The front of a humanoid's shin needs a removable panel over its frame and a cable. Heights are from the ankle axis, depths from the leg's middle plane. The frame's front face is 26 mm ahead, with through holes for M3 screws from behind at 193.5 and 295 up. Between the holes a round motor mount on the frame stands out to 44 ahead, at 240 up. The fixed shell round it ends below at about 185, and its side edges lie between 27 and 41 mm ahead. The panel continues that shell's surface, which is up to 110 mm wide and 56 ahead. Above, the thigh's cover ends at about 395. The cable runs 48 mm ahead at 276. The panel meets only knocks and hands, indoors, and left and right legs are alike: 300 a year.

At 300 a year and this size, a mould of its own wouldn't pay, so the panel is printed in PA12 and painted to match its neighbours. It is a curved shield about 180 mm tall with a 2.5 mm wall, which leaves room for the cable behind it.

Two hollow posts stand inside and end on the frame's front face. Brass M3 inserts sit in their ends, and the screws come from behind, so no head shows in front. The posts are 8 mm across at the frame and widen toward the skin.

The gap to the fixed shell is 4 mm along the bottom and narrows to just over 1 mm beside the knee. Each side edge has a notch. The panel is symmetrical, so both legs take the same piece.

The part in FreeCAD (millimetres):

```python
"""Shin panel. The front is toward -y; z counts from the floor, so the ankle axis lies at z = 58."""

import math

import FreeCAD as App
import Part
from FreeCAD import Vector

ANKLE_Z = 58
KNEE_Z = 425
WALL, DRAFT = 2.5, math.tan(math.radians(2))        # all covers
SHIN_ROWS = [(50, -42, 42, -38, 46, 3), (120, -46, 46, -44, 48, 3), (205, -51, 51, -52, 53, 3.2), (255, -54, 54, -55, 62, 3.1), (298, -55, 55, -56, 66, 3), (350, -53, 53, -55, 58, 3), (390, -49, 49, -52, 46, 3), (432, -44, 44, -46, 37, 3)]


def oval(row, angles, lean):
    """Points of a row's outline: fullness 2 is an ellipse, 4 nearly a rounded box. It is widest at y = 0, and leans in from there for draft."""
    z, x0, x1, y0, y1, n = row
    points = []
    for a in angles:
        c, s = math.cos(math.radians(a)), math.sin(math.radians(a))
        r = (abs(c) ** n + abs(s) ** n) ** (-1 / n)
        depth = (y1 if s > 0 else -y0) * r * s
        half_width = (x1 - x0) / 2 - min(lean * abs(depth), 0.2 * (x1 - x0))
        points.append(Vector((x0 + x1) / 2 + half_width * r * c, depth, z))
    return points


def spaced(rows, count):
    """Rows at even steps, on curves that pass through the given ones and never overshoot them."""
    steps = [math.hypot(b[0] - a[0], max(abs(v - u) for u, v in zip(a[1:5], b[1:5]))) for a, b in zip(rows, rows[1:])]
    rates = [[(v - u) / h for u, v in zip(a, b)] for a, b, h in zip(rows, rows[1:], steps)]
    slopes = [rates[0], *([2 * p * q / (p + q) if p * q > 0 else 0 for p, q in zip(a, b)] for a, b in zip(rates, rates[1:])), rates[-1]]
    run, out = [0], []
    for h in steps:
        run.append(run[-1] + h)
    for i in range(count):
        s = i * run[-1] / (count - 1)
        k = min(sum(r <= s for r in run), len(steps)) - 1
        t, h = (s - run[k]) / steps[k], steps[k]
        out.append([(1 + 2 * t) * (1 - t) ** 2 * a + t * (1 - t) ** 2 * h * p + t * t * (3 - 2 * t) * b + t * t * (t - 1) * h * q for a, b, p, q in zip(rows[k], rows[k + 1], slopes[k], slopes[k + 1])])
    return out


def inset(net, wall):
    """The net of points moved inward, square to its surface; its first and last rows stay level."""
    out = []
    for i, row in enumerate(net):
        moved = []
        for j, p in enumerate(row):
            before, after = row[max(j - 1, 0)], row[min(j + 1, len(row) - 1)]
            normal = (after - before).cross(net[min(i + 1, len(net) - 1)][j] - net[max(i - 1, 0)][j]).normalize()
            moved.append(p - normal * wall)
        out.append(moved)
    for row in (out[0], out[-1]):
        level = sum(q.z for q in row) / len(row)
        row[:] = [Vector(p.x, p.y, level) for p in row]
    return out


def spline(points, start, end):
    """A cubic spline through the points, with a knot at each and the given derivatives at its ends."""
    second, last_but_one = points[0] + start / 3, points[-1] - end / 3
    diagonal = [3.5] + [4.0] * (len(points) - 4) + [3.5]
    inner = [p * 6 for p in points[1:-1]]
    inner[0] = inner[0] - second * 1.5
    inner[-1] = inner[-1] - last_but_one * 1.5
    for i in range(1, len(inner)):
        inner[i] = inner[i] - inner[i - 1] / diagonal[i - 1]
        diagonal[i] -= 1 / diagonal[i - 1]
    inner[-1] = inner[-1] / diagonal[-1]
    for i in range(len(inner) - 2, -1, -1):
        inner[i] = (inner[i] - inner[i + 1]) / diagonal[i]
    curve = Part.BSplineCurve()
    curve.buildFromPolesMultsKnots(
        [points[0], second, *inner, last_but_one, points[-1]],
        [4] + [1] * (len(points) - 2) + [4],
        [float(k) for k in range(len(points))],
        False, 3)
    return curve.toShape()


def half_skin(rows, wall=0, count=18):
    """The front half of the body, with draft from its parting at y = 0; a room reaches 1 past it. The solid runs back from the skin."""
    flat = spaced(rows, count)
    near = [(flat[max(k - 1, 0)], flat[min(k + 1, len(flat) - 1)]) for k in range(len(flat))]
    leans = [DRAFT * min(math.hypot(1, max(abs(b[1] - a[1]), abs(b[2] - a[2])) / (b[0] - a[0])), 4) for a, b in near]
    net = [oval(row, [180 + 180 * k / 14 for k in range(15)], lean) for row, lean in zip(flat, leans)]
    net = inset(net, wall) if wall else net
    wires = []
    for row, lean in zip(net, leans):
        parting = 1 if wall else 0
        row = [Vector(p.x, parting, p.z) if k in (0, 14) else p for k, p in enumerate(row)]
        start = Vector(lean, -1, 0) * abs(row[1].y - row[0].y)
        end = Vector(lean, 1, 0) * abs(row[14].y - row[13].y)
        wires.append(Part.Wire([spline(row, start, end)]))
    skin = Part.makeLoft(wires, False, False, False, 8).Faces[0]
    return skin.extrude(Vector(0, 60, 0))


def across(corners, x0=-200, x1=200):
    """An opening seen along x, through the corners (y, z) or (y, z, radius)."""
    points, ends, edges = [Vector(x0, c[0], c[1]) for c in corners], [], []
    for k, (corner, p) in enumerate(zip(corners, points)):
        a = (points[k - 1] - p).normalize()
        b = (points[(k + 1) % len(points)] - p).normalize()
        r, half = corner[2] if len(corner) > 2 else 0, a.getAngle(b) / 2
        middle = p + (a + b).normalize() * (r / math.sin(half) - r)
        ends.append((p + a * (r / math.tan(half)), middle, p + b * (r / math.tan(half))))
    for (start, middle, end), following in zip(ends, ends[1:] + ends[:1]):
        if (end - start).Length > 1e-6:
            edges.append(Part.Arc(start, middle, end).toShape())
        if (following[0] - end).Length > 1e-6:
            edges.append(Part.LineSegment(end, following[0]).toShape())
    return Part.Face(Part.Wire(edges)).extrude(Vector(x1 - x0, 0, 0))


SHORT_ROD = 147
LONG_ROD = 240
SHIN_POSTS = [(0, ANKLE_Z + (SHORT_ROD + LONG_ROD) / 2, 26), (0, KNEE_Z - 72, 26)]       # x, z, and half the frame's depth there
INSERT = 4
FAR = 150
FRONT = Vector(0, -1, 0)


def tapered(x, z, d, level):
    """A round post along y that is d across at that level, and widens toward the front."""
    return Part.makeCone(d / 2, (d + FAR * DRAFT * 0.6) / 2, FAR, Vector(x, level, z), FRONT)


def insert_post(x, z, level):
    """A hollow post on a front half, which ends at that level in a brass insert."""
    seat = Part.makeCylinder(INSERT / 2, 6, Vector(x, level + 1, z), FRONT)
    bore = Part.makeCone(3.7 / 2, 2.5 / 2, 75, Vector(x, level - 5, z), FRONT)
    return tapered(x, z, 2 * INSERT, level).cut(seat).cut(bore)


bosses = [insert_post(x, z, -depth) for x, z, depth in SHIN_POSTS]
rest = across([(80, 40), (80, 440), (-80, 440), (-80, 427), (-39, 426, 5), (-30, 400), (-30, 358), (-37, 356, 2), (-41, 321, 2), (-35.3, 320), (-45, 247, 3), (-80, 245), (-80, 40)])      # with a notch in each edge

hollow = rest.fuse(half_skin(SHIN_ROWS, WALL))
for boss in bosses:
    hollow = hollow.cut(boss)

result = half_skin(SHIN_ROWS).cut(hollow).removeSplitter()
Part.show(result)
```
